- Keeps a glass condenser lens, 75 mm across and about 0.15 kg, seated in a lamp attachment.
- Datum: a step in the barrel, z = 0, with z toward the lens. The step leads from an M78×1 female thread, 8 mm long including a 2 mm relief groove at the step, into a 75.2 mm bore.
- The rim of the lens starts at z = 1.6.
- A silicone O-ring of 71 × 2 mm lies between lens and retainer, and must be squeezed 15 to 25%.
- Behind the thread the barrel is open at 82 mm. Fitting is possible only from there, with a long tool.
- Light needs 68 mm clear.
- Hot from a 100 W LED, with repeated warming and cooling.
- Quantity: 3,000 a year.

The squeeze should come from lengths, not from how hard someone tightens the ring. So the ring screws in until its front face meets the barrel's step. That leaves 1.6 mm for the 2 mm cord, a squeeze of 20%.

It is turned from 6061 tube, threaded M78×1, parted off at 6 mm and anodised black against stray light. The bore is 70 mm: it passes the light and leaves a 4 mm wall, whose front face backs the O-ring at its mean diameter of 73 mm. Both ends of the thread are chamfered 0.6 mm, so it starts cleanly deep in the barrel.

Two notches, 3.2 mm wide and 2 mm deep, lie opposite each other in the rear face and take a lens spanner from behind. Thread lock holds the ring through the heat cycles.

The part in OpenSCAD (millimetres):

```openscad
// Condenser retainer. Here z = 0 is its rear face; its front face, at z = 6, meets the barrel's step.

$fn = 192;

THREAD_D = 78;  // metric fine
THREAD_PITCH = 1;
EDGE = 0.3;
RETAINER_L = 6;
RETAINER_BORE = 70;
NOTCH_W = 3.2;
NOTCH_DEPTH = 2;

// A threaded ring with two notches for a lens spanner in its rear face.
module retainer(thread_d, pitch, bore_d, length) {
    r_out = thread_d / 2;
    r_in = bore_d / 2;
    lead = 0.6 * pitch;

    difference() {
        rotate_extrude()
            polygon([
                [r_in + EDGE, 0],
                [r_out - lead, 0],
                [r_out, lead],
                [r_out, length - lead],
                [r_out - lead, length],
                [r_in + EDGE, length],
                [r_in, length - EDGE],
                [r_in, EDGE]
            ]);

        // notches
        cube([2 * thread_d, NOTCH_W, 2 * NOTCH_DEPTH], center = true);
    }
}

retainer(THREAD_D, THREAD_PITCH, RETAINER_BORE, RETAINER_L);
```
